- Holds a 52 g computer board across the rear of a robot's tub.
- Datum: the robot's centreline, and the front pair of supports; plus is rearward and left.
- Supports: M3 threads 94.5 mm to each side, at 0 and 43 mm, all at one height.
- Tub walls: 197.2 mm apart as far as 48 mm, then 186 mm.
- Neighbours at this height: another tray ends at -36 mm; a shelf starts at 68 mm, 6.6 mm above the supports.
- Board: 85 x 56 mm. Its four holes lie at -49 and +9 mm across, and at -6.5 and 42.5 mm along. Pins stand out up to 3 mm below it.
- Leads for switch, stop button and charging come down from above to the rear wall, on both sides of the board.
- Indoors, up to 35 °C. Five a year.

A light board on four supports needs only a thin plate. PLA, 3 mm thick and printed flat, gives plate and standoffs in one piece.

It is 196.4 mm wide, 0.4 mm short of each wall, and 81 mm long, from -24 to 57 mm. So it clears the tray in front by 12 mm and the shelf behind by 11 mm. The rear corners are notched where the walls get thicker.

Four standoffs, 6 mm across and 5 mm high, keep the board's pins off the plate. Their 1.75 mm holes take 2.2 mm tapping screws, which suits a board that is seldom removed.

Three windows are cut out. The two outer ones let the leads drop to the rear wall, and the middle one opens the plate under the board. The strips left between them carry the standoffs.

CAD program (CadQuery, mm):

```python
"""Rear tray.

x is the robot's left, y its rear. The brief's front pair of supports lies at y = 82, and the plate rests on all four at z = 32.4.
"""

import cadquery as cq

WALL = 2.4
PLAY = 0.2
M3_HOLE = 3.4
HALF_W = 101
HALF_L = 210
INSIDE_X = HALF_W - WALL
PAD_X, PAD_Y = 93, 130  # the side wall is thick where it carries a corner
SLOTS_END = (82, 125)
TRAY_SCREW_X, TRAY_Z, TRAY_T, STANDOFF = 94.5, 32.4, 3, 5
TRAY_X, TRAY_Y = INSIDE_X - 2 * PLAY, (58, 139)
BOARD_Z = TRAY_Z + TRAY_T + STANDOFF
COMPUTER_AT = (-10, 100)
COMPUTER_HOLES = [(x, y) for x in (-39, 19) for y in (-24.5, 24.5)]  # Raspberry Pi, 58 x 49


def both(x, *rest):
    """A spot and its twin on the other side."""
    return [(-x, *rest), (x, *rest)]


def tray_plane():
    return cq.Workplane("XY", origin=(0, 0, TRAY_Z))


def tray_screws(*ys):
    return [spot for y in ys for spot in both(TRAY_SCREW_X, y)]


def rounded_plate(x, y, width, length, radius):
    return tray_plane().center(x, y).rect(width, length).extrude(TRAY_T).edges("|Z").fillet(radius)


def tray(span, screws, windows):
    """A plate across the tub with (x, y, width, length) windows."""
    plate = rounded_plate(0, sum(span) / 2, 2 * TRAY_X, span[1] - span[0], 3)
    for x, y, width, length in windows:
        plate = plate.cut(rounded_plate(x, y, width, length, 5))
    holes = tray_plane().pushPoints(tray_screws(*screws)).circle(M3_HOLE / 2).extrude(TRAY_T)
    return plate.cut(holes)


def make_rear_tray():
    windows = [(COMPUTER_AT[0] - 10, COMPUTER_AT[1], 46, 58), (54, COMPUTER_AT[1], 62, 58), (-72, COMPUTER_AT[1], 28, 58)]
    plate = tray(TRAY_Y, SLOTS_END, windows)

    # clear of the thick walls
    notch_y = PAD_Y - 2 * PLAY
    notches = (
        tray_plane()
        .pushPoints(both(HALF_W, (notch_y + HALF_L) / 2))
        .rect(2 * (HALF_W - PAD_X + 2 * PLAY), HALF_L - notch_y)
        .extrude(BOARD_Z - TRAY_Z)
    )
    plate = plate.cut(notches)

    spots = [(COMPUTER_AT[0] + x, COMPUTER_AT[1] + y) for x, y in COMPUTER_HOLES]
    standoffs = tray_plane().pushPoints(spots).circle(6 / 2).extrude(BOARD_Z - TRAY_Z)
    pilots = tray_plane().pushPoints(spots).circle(1.75 / 2).extrude(BOARD_Z - TRAY_Z)
    return plate.union(standoffs).cut(pilots)


result = make_rear_tray()
```
